- Closes the top of a rover's body where two fixed solar panels leave a gap round the camera mast.
- Datum: mid-plane, y to the rear. Body: 386 mm wide, y = -226 to 444, with 45 degree front corners that leave a 196 mm front edge.
- The rear panel covers everything behind two lines from (0, 85) to (218, -275) and (-218, -275). The front panel's rear edge is at y = -97, 96 mm to each side; from its ends the panel's sides slant forward and outward to (±212, -279).
- The solar leads come down through the rear panel at (14, 97), in a grommet whose 7.5 mm flange hangs 1 mm below the panel and must stay clear of the sheet.
- Panel screws, M3, pass into the frame below: x = -170 and 170 at y = -40, 70, 180, 290; x = -92, 0, 92 at y = 438; (±50, -219); (±104, -132).
- Mast at y = -46: a 96 mm flange turns 1 mm above the lid; a 62 mm gear below must lift out.
- No load except the screws' clamping. Dust outside. One a year, as light as possible.

Nothing bends this part, so 1 mm 5052 sheet is enough, laser-cut flat to the body's outline.

The panels already close most of the top. Under them I cut two large openings, which take out about 158,000 mm2, or 420 g. What stays is the area round the mast and a rim: 35 mm at the sides, so that the screws at x = 170 stand 12 mm from the opening, and 16 mm at the rear. Beside the gap the sheet runs about 13 mm under the rear panel, 5 mm at its inner corner, and at least 11 mm under the front one, so dust has no straight way in. The openings' corners are rounded by 5 mm. The grommet's centre is 7.9 mm from the nearest one, so its flange clears the sheet by 4 mm.

The mast's hole is 66 mm: the gear lifts through with 2 mm all round, and the 96 mm flange covers the hole by 15 mm. All fifteen screw holes are 3.4 mm, so the sheet settles on the frame's threads.

The model, in FreeCAD:

```python
"""Lid."""

from math import radians, tan
import FreeCAD as App
import Part
from FreeCAD import Vector

MAST_Y = -46
CLEAR = {3: 3.4, 4: 4.5, 5: 5.5}
BODY_HALF, NOSE_HALF, NOSE_Y, TAIL_Y = 193, 98, -226, 444
SKIN = 1
FACET_Y = NOSE_Y + BODY_HALF - NOSE_HALF
DECK_SIDE_SCREWS = [(x, y) for x in (-170, 170) for y in range(-40, 291, 110)]
DECK_SCREWS = DECK_SIDE_SCREWS + [(x, TAIL_Y - 6) for x in (-92, 0, 92)]
NOSE_PANEL_SCREWS = [(-50, -219), (50, -219), (-104, -132), (104, -132)]


def both(points):
    """An outline from its right half."""
    return points + [(-x, y) for x, y in reversed(points) if x]


def outline(points, height, radius=0):
    """A polygon with rounded corners, extruded up from z = 0."""
    corners = [Vector(x, y, 0) for x, y in points]
    solid = Part.Face(Part.makePolygon(corners + corners[:1])).extrude(Vector(0, 0, height))
    if radius:
        solid = solid.makeFillet(radius, [e for e in solid.Edges if e.BoundBox.ZLength > height / 2])
    return solid


def drill(z, points, d, depth):
    """Round holes that start at height z and go down."""
    return [Part.makeCylinder(d / 2, depth, Vector(x, y, z - depth)) for x, y in points]


def body_plan(inset):
    skew = inset * tan(radians(22.5))
    return both([(NOSE_HALF - skew, NOSE_Y + inset), (BODY_HALF - inset, FACET_Y + skew), (BODY_HALF - inset, TAIL_Y - inset - 2), (BODY_HALF - inset - 2, TAIL_Y - inset)])


lid = outline(body_plan(0), SKIN)
for hatch in ([(12, 90), (158, -150), (158, TAIL_Y - 16)], [(84, -205), (96, -190), (96, -118)]):  # under the rear panel and the front panel
    lid = lid.cut(outline(both(hatch), SKIN, 5))
lid = lid.cut(drill(SKIN, [(0, MAST_Y)], 66, SKIN))
lid = lid.cut(drill(SKIN, DECK_SCREWS + NOSE_PANEL_SCREWS, CLEAR[3], SKIN))

result = lid
Part.show(result)
```
